For transport, a drone's arm hangs down and its two propeller blades lie folded alongside it. They must not swing or knock in the van.

- The arm is a 35 mm tube. Grip tape makes some of them 37 mm.
- Where the part sits, measured from the tube's axis, the blades lie 80.5 to 93 mm out. Across the arm they reach from 35 mm on one side to 54 mm on the other.
- The blades' tips bend in toward the tube, and lie 76 to 78.5 mm from its axis. Between them and the collar of the arm's hinge, 18 mm of the tube are free.
- On half of the arms the blades are the mirror image.
- The part is pushed on and pulled off by hand before each flight, without tools, and must not scratch carbon blades.
- There is room up to 150 mm out from the tube's axis.
- Load: the blades' own weight, 85 g each, on rough roads.
- 400 a year.

Firm foam can grip the tube and guard the blades in one piece, with no strap or clip to lose. It is cut by laser from 20 mm sheet, so the whole shape is one flat outline.

The bore is 32 mm, so it squeezes a 35 mm tube and still stretches over tape. The edge lies 11 mm beyond the bore's centre. That leaves a mouth about 23 mm wide, which snaps over the tube and holds.

The slot is 16 mm wide, from 80 to 96 mm out, and reaches from 36 mm on one side to 56 mm on the other. Both blades lie in it together. It is closed all round, so the holder slides on over the blades' tips. These lie up to 4 mm nearer the tube than the slot does, so they are lifted into it by hand; the long, thin blades bend that far easily. The foam is 2 mm thicker than the free tube before the tips is long, so it is pressed against the collar as it goes on. A flat piece can be turned over, and so it also serves the mirrored arms.

The model, in CadQuery:

```python
"""Blade holder."""

import cadquery as cq

FOAM_T, FOAM_OUT, FOAM_RIM, FOAM_SLOT_Z = 20, 108, 7, 88
FOAM_BORE = 32
FOAM_WRAP = 11
FOAM_SLOT = (-36, 56, 16)


def holder_plate(near, near_half, shoulder, slot):
    """A foam plate from the arm (x = near) out to a slot that takes both blades."""
    left, right = slot[0] - FOAM_RIM, slot[1] + FOAM_RIM
    outline = [
        (near, -near_half),
        (shoulder, min(left, 6 - near_half)),
        (FOAM_OUT, left),
        (FOAM_OUT, right),
        (shoulder, right),
        (near, near_half),
    ]
    blades = (
        cq.Workplane("XY")
        .box(slot[2], slot[1] - slot[0], FOAM_T)
        .edges("|Z")
        .fillet(3)
        .translate((FOAM_SLOT_Z, (slot[0] + slot[1]) / 2, 0))
    )
    return (
        cq.Workplane("XY")
        .polyline(outline)
        .close()
        .extrude(FOAM_T / 2, both=True)
        .edges("|Z")
        .edges(cq.selectors.BoxSelector((near + 1, left - 1, -FOAM_T), (FOAM_OUT + 1, right + 1, FOAM_T)))
        .fillet(13)
        .edges("|Z")
        .edges("<X")
        .fillet(4)
        .cut(blades)
    )


plate = holder_plate(-FOAM_WRAP, 29, 76, FOAM_SLOT)
bore = cq.Workplane("XY").circle(FOAM_BORE / 2).extrude(FOAM_T, both=True)

result = plate.cut(bore)
```
